A compact air cylinder has to be fixed squarely to the rear of a slide guide block, pushing and pulling with up to 139 N, on 25 machines a year. Taking x into the block from its guide face and z up from its lower end, the block offers M5 threads at x 11.5, z 7.5 and 57.5, and 3 mm dowels standing out 6 mm at x 13, z 21.5 and 43.5; the cylinder's 8 mm rod, with a coupling 8.1 mm across corners that must pass through, lies at x 2.55, z 18.5, and its two M3 screws, at x −3.4, z 5.8 and x 8.5, z 31.2, reach 8 mm past its mounting face. The cylinder's body covers half of the lower M5 screw, and a guard is held by two M4 screws entering along x at x −16.5, 6 mm behind the block, at z 18.5 and 46.5.

With 139 N to carry, the screws set the thickness, not the stress. At 10 mm the M3 screws get 8 mm of thread and stop 2 mm short of the block. The M5 heads sink into counterbores 5.5 mm deep, so the cylinder sits flat over the lower one, and 4.5 mm of plate stays under each head.

I mill it from 6061-T6 flat bar and leave it bright, since nothing slides on it. It is 35 mm wide, running from the guard's face at x −16.5 to x 18.5, well past the dowels. The rod hole is 9 mm, which lets the coupling through.

One dowel fits a round hole, and the other a 4 mm long slot that only stops rotation. A small error in dowel spacing then cannot bind the plate. The M4 holes go in 9 mm from the edge and end clear of the rod hole.

CAD program (OpenSCAD, mm):

```openscad
// Cylinder plate. x as the block, y up; z = 0 lies on the block, and the cylinder is behind z = -PLATE_T.

$fn = 96;

HEIGHT = 65;
LOWER_RAIL = 9.5;
CHANNEL_W = 18;
GUARD_THREAD = 4;
GUARD_SINK_D = 4.4;
BEVEL = 0.5;
LEAD_IN = 0.3;
PLATE_T = 10;
PLATE_PROUD = 16.5;
PLATE_W = 35;
EDGE_HOLE_PITCH = 28;
EDGE_HOLE_BACK = 4;
EDGE_HOLE_DEPTH = 9;
ROD_HOLE_D = 9;
PLATE_SCREW_X = 11.5;
PLATE_SCREW_PITCH = 50;
PLATE_SCREW_CLEAR = 5.5;
PLATE_CBORE_D = 10;
PLATE_CBORE_DEPTH = 5.5;
DOWEL_D = 3;
DOWEL_X = 13;
DOWEL_PITCH = 22;
DOWEL_PLAY = 0.03;
DOWEL_HOLE_DEPTH = 7;
DOWEL_SLOT_L = 4;
SLIDE_T = 6;
SLIDE_LIFT = 0.1;
THRUST_T = 1;
TUBE_PCD = 28;
TUBE_HOLE_LEAN = 25;
TUBE_SCREW_D = 3;
LOWER_Z = LOWER_RAIL + CHANNEL_W / 2;
CHANNEL_DEPTH = SLIDE_T + SLIDE_LIFT - THRUST_T;
ROD_X = CHANNEL_DEPTH / 2;
EPS = 0.01;

// Two heights, evenly about the block's middle.
function pair(pitch) = [HEIGHT / 2 - pitch / 2, HEIGHT / 2 + pitch / 2];

PLATE_SCREWS = [for (z = pair(PLATE_SCREW_PITCH)) [PLATE_SCREW_X, z]];
DOWELS = [for (z = pair(DOWEL_PITCH)) [DOWEL_X, z]];
TUBE_HOLES = [for (s = [-1, 1]) s * TUBE_PCD / 2 * [sin(TUBE_HOLE_LEAN), cos(TUBE_HOLE_LEAN)]];
TUBE_SCREWS = [for (p = TUBE_HOLES) [ROD_X, LOWER_Z] + p];

// A flat piece below z = 0, with the edges of its two broad faces bevelled.
module bevelled_plate(w, h, t) {
    hull() {
        translate([0, 0, BEVEL - t])
            cube([w, h, t - 2 * BEVEL]);
        translate([BEVEL, BEVEL, -t])
            cube([w - 2 * BEVEL, h - 2 * BEVEL, t]);
    }
}

// Cutter down from z = 0, with a 90 degree countersink.
module countersink_hole(r, sink_r, depth) {
    rotate_extrude()
        polygon([
            [0, -depth], [r, -depth], [r, r - sink_r],
            [sink_r, 0], [sink_r, EPS], [0, EPS]
        ]);
}

// Cutter down from z = 0, long in y, with a chamfered mouth.
module dowel_slot(l, w, depth) {
    ends = [-(l - w) / 2, (l - w) / 2];
    hull()
        for (y = ends)
            translate([0, y, -depth])
                cylinder(d = w, h = depth + EPS);
    hull()
        for (y = ends)
            translate([0, y, -LEAD_IN])
                cylinder(r1 = w / 2, r2 = w / 2 + LEAD_IN + EPS, h = LEAD_IN + EPS);
}

difference() {
    translate([-PLATE_PROUD, 0, 0])
        bevelled_plate(PLATE_W, HEIGHT, PLATE_T);

    translate([ROD_X, LOWER_Z, -PLATE_T - EPS])
        cylinder(d = ROD_HOLE_D, h = PLATE_T + 2 * EPS);

    for (p = TUBE_SCREWS)
        translate(p)
            countersink_hole(TUBE_SCREW_D / 2, TUBE_SCREW_D / 2 + LEAD_IN, PLATE_T + EPS);

    // One dowel locates the plate in a hole, the other clocks it in a slot
    translate(DOWELS[0])
        countersink_hole((DOWEL_D + DOWEL_PLAY) / 2, DOWEL_D / 2 + LEAD_IN, PLATE_T + EPS);
    translate(DOWELS[1])
        dowel_slot(DOWEL_SLOT_L, DOWEL_D + DOWEL_PLAY, DOWEL_HOLE_DEPTH);

    for (p = PLATE_SCREWS)
        translate([p[0], p[1], -PLATE_T - EPS]) {
            cylinder(d = PLATE_SCREW_CLEAR, h = PLATE_T + 2 * EPS);
            cylinder(d = PLATE_CBORE_D, h = PLATE_CBORE_DEPTH + EPS);
        }

    for (y = pair(EDGE_HOLE_PITCH))
        translate([-PLATE_PROUD, y, EDGE_HOLE_BACK - PLATE_T])
            rotate([0, -90, 0])
                countersink_hole(GUARD_THREAD / 2, GUARD_SINK_D / 2, EDGE_HOLE_DEPTH);
}
```
